Please design the drive tray's carrier, 100,000 a year, for indoor use. Take x from the middle, y back from the front face, z up from the drive's base.

The drive is 101.6 ±0.25 wide, 26.1 high, and spans y 3 to 150; the bay is 105 wide. Drive screws (6-32, 100° heads 5.7 across) sit at y 19.9 and 121.5, z 6.35. Each side holds an 8 x 0.15 earthing strip crossing at y 89.6, z 7.7. Its root runs 15.4 back outside, with 2 mm holes for a jig's pins 4.7 and 11.1 back. Its blade runs inside; the knee, 21 forward, swings outward.

The handle's 2 mm pegs sit at x -41.3, -19, 8.3 (z 20.3) and -41.3, -14.3, 8.3 (z 5.7); its 2 mm screw (90° head, 4 across) at x 8.3, z 13. Air enters beyond x 14.5. Someone may pull 50 N at x 22. Our presses can't coin.

Drive and bay leave 3.15 mm for both walls and all clearance, so the carrier is an open U of 1.2 mm HC420LA, 102.1 inside and 104.5 outside. The 50 N pull bends the front plate most at its vents, which is why I don't go thinner.

It is stamped in a progressive die, then zinc plated. The 25 hexagonal vents, 3.8 across flats, keep webs of 1.25, about the sheet's thickness. Drive screws sink into 6 mm mouths, so their heads stay under the outer face. The handle's screw is sunk from inside, clear of the drive.

Each rail has a slot 2.2 x 8.6 for the earthing strip and a 26 x 10 window for its knee. Seats 0.3 deep, outside for the root and inside for the blade, keep the strip off the sliding faces. The press can't coin them, so they are milled, with ends that run out at a 6 mm radius. The same milling operation cuts the countersinks and bevels the tails by 0.6 over 4 mm to lead into the bay.

The part in CadQuery (millimetres):

```python
"""The drive tray's carrier. The spring is the earthing strip, the housing is the handle."""

import cadquery as cq
from math import cos, radians

DRIVE_W, DRIVE_PLAY = 101.6, 0.5
SIDE_HOLE_END, SIDE_HOLE_PITCH, SIDE_HOLE_Z = 28.5, 101.6, 6.35
DRIVE_SCREW = (3.5, 4, 5.7, 100)  # 6-32 UNC small-head screw (the No. 4 flat head of ASME B18.6.3): thread, length, head, cone
SIDE_SINK = (3.9, 6, DRIVE_SCREW[3])  # hole, mouth and cone: that head lies 0.1 under the rail's face
SHEET, BEND_R = 1.2, 1
INNER = (DRIVE_W + DRIVE_PLAY) / 2
OUTER = INNER + SHEET
HEIGHT, LENGTH, CORNER_R = 26, 150, 1.5
MID = HEIGHT / 2
TAIL_L, TAIL_H, STEP_R = 50.5, 18.5, 0.5
BEVEL_L, BEVEL_D = 4, 0.6  # leads each tail into the bay
NOTCH_X, NOTCH_W, NOTCH_D = 31.5, 11, 0.3  # where the part is cut from the sheet that carries it through the die
SIDE_HOLES = [(LENGTH - SIDE_HOLE_END - k * SIDE_HOLE_PITCH, SIDE_HOLE_Z) for k in (0, 1)]
VENT_AF = 3.8  # leaves webs as wide as the sheet is thick
VENT_PITCH, VENT_X, VENT_COLUMNS = 5.05, 16.7, (4, 3, 4, 3, 4, 3, 4)
VENTS = [(VENT_X + i * VENT_PITCH * cos(radians(30)), MID + (k - (n - 1) / 2) * VENT_PITCH)
         for i, n in enumerate(VENT_COLUMNS) for k in range(n)]
LEAF_Y, LEAF_Z = 89.6, 7.7
SLOT = (2.2, 8.6, 0.5)  # length, height, corner
WINDOW, WINDOW_Y = (26, 10, 1), -24.3
SEAT_H, SEAT_D, SEAT_R = 9.5, 0.3, 6  # milled, with ends that run out, as the die can't coin them
SEATS = [(OUTER - SEAT_D, 1, SLOT[0] / 2, 15.8), (INNER + SEAT_D, -1, -12.5, -SLOT[0] / 2)]  # for root and blade: floor, way it faces, from, to
JIG_D, JIG_HOLES = 2, (4.7, 11.1)  # the welding jig's pins pass through spring and rail
PATCH_D, PATCH_PITCH = 1.3, 3.2  # small enough for the same webs
ROW_END, ROW_NEAR, ROW_FAR = 1.8, 2.9, 5.3  # above and below the spring's middle
PATCH_ROWS = [(-9.4, 0, 3), (-7.8, ROW_NEAR, 2), (-9.4, ROW_FAR, 3),  # first hole, row, count
              (7.9, 0, 1), (14.3, 0, 1), (16.4, ROW_END, 1), (4.7, ROW_NEAR, 3), (3.1, ROW_FAR, 5)]
PATCH = [(y + k * PATCH_PITCH, z) for y, off, n in PATCH_ROWS for z in sorted({-off, off}) for k in range(n)]
PEG_HOLE = 2.3
PEG_Z = 7.3
SCREW_X, SCREW_HEAD = 8.3, 4
SCREW_SUNK = 0.2
PEGS = [(x, PEG_Z) for x in (-41.3, -19, SCREW_X)] + [(x, -PEG_Z) for x in (-41.3, -14.3, SCREW_X)]
SCREW_SINK = (2.7, SCREW_HEAD + 2 * SCREW_SUNK, 90)

# a U in plan
bay = (
    cq.Workplane("XY", origin=(0, SHEET, 0))
    .box(2 * INNER, LENGTH, HEIGHT, centered=(True, False, False))
    .edges("|Z and <Y").fillet(BEND_R)
)
frame = (
    cq.Workplane("XY")
    .box(2 * OUTER, LENGTH, HEIGHT, centered=(True, False, False))
    .edges("|Z and <Y").fillet(BEND_R + SHEET)
    .cut(bay)
)

# side outline of the rails, with window, slot and the holes round the spring's root
step = LENGTH - TAIL_L
side = (
    cq.Workplane("YZ", origin=(-OUTER - 1, 0, 0))
    .polyline([(0, 0), (LENGTH, 0), (LENGTH, TAIL_H), (step, TAIL_H), (step, HEIGHT), (0, HEIGHT)])
    .close()
    .extrude(2 * (OUTER + 1))
    .edges(cq.selectors.NearestToPointSelector((0, step, TAIL_H))).fillet(STEP_R)
    .edges("|X and >Y").fillet(CORNER_R)
    .edges("|X and >Z").edges(">Y").fillet(CORNER_R)
)
frame = frame.intersect(side)
for y, (length, height, corner) in ((LEAF_Y, SLOT), (LEAF_Y + WINDOW_Y, WINDOW)):
    opening = (
        cq.Workplane("XY", origin=(0, y, LEAF_Z))
        .box(2 * (OUTER + 1), length, height)
        .edges("|X").fillet(corner)
    )
    frame = frame.cut(opening)
holes = (
    cq.Workplane("YZ", origin=(-OUTER - 1, LEAF_Y, LEAF_Z))
    .pushPoints(PATCH).circle(PATCH_D / 2)
    .pushPoints([(y, 0) for y in JIG_HOLES]).circle(JIG_D / 2)
    .extrude(2 * (OUTER + 1))
)
frame = frame.cut(holes)

# the springs' seats, which keep root and blade under the rails' faces
for floor, way, start, end in SEATS:
    x, y = floor + way * SEAT_R, LEAF_Y + (start + end) / 2
    seats = (
        cq.Workplane("XY", origin=(0, 0, LEAF_Z - SEAT_H / 2))
        .pushPoints([(-x, y), (x, y)])
        .slot2D(end - start + 2 * SEAT_R, 2 * SEAT_R, 90)
        .extrude(SEAT_H)
    )
    frame = frame.cut(seats)

# bevels on the tails
for s in (-1, 1):
    bevel = (
        cq.Workplane("XY")
        .polyline([(s * OUTER, LENGTH - BEVEL_L), (s * OUTER, LENGTH), (s * (OUTER - BEVEL_D), LENGTH)])
        .close()
        .extrude(HEIGHT)
    )
    frame = frame.cut(bevel)

# drive screws, sunk from outside
for s in (-1, 1):
    rail = cq.Workplane(cq.Plane(origin=(s * OUTER, 0, 0), xDir=(0, s, 0), normal=(s, 0, 0)))
    frame = (
        frame.copyWorkplane(rail)
        .pushPoints([(s * y, z) for y, z in SIDE_HOLES])
        .cskHole(*SIDE_SINK, depth=SHEET)
    )

# front plate: vents, peg holes, notches, and the housing's screw sunk from inside
frame = (
    frame.copyWorkplane(cq.Workplane("XZ"))
    .pushPoints(VENTS).polygon(6, VENT_AF / cos(radians(30))).cutBlind(-SHEET)
    .pushPoints([(x, MID + z) for x, z in PEGS]).circle(PEG_HOLE / 2).cutBlind(-SHEET)
    .pushPoints([(-NOTCH_X, HEIGHT), (NOTCH_X, HEIGHT)]).rect(NOTCH_W, 2 * NOTCH_D).cutBlind(-SHEET)
    .copyWorkplane(cq.Workplane("ZX", origin=(0, SHEET, 0)))
    .pushPoints([(MID, SCREW_X)]).cskHole(*SCREW_SINK, depth=SHEET)
)

result = frame
```
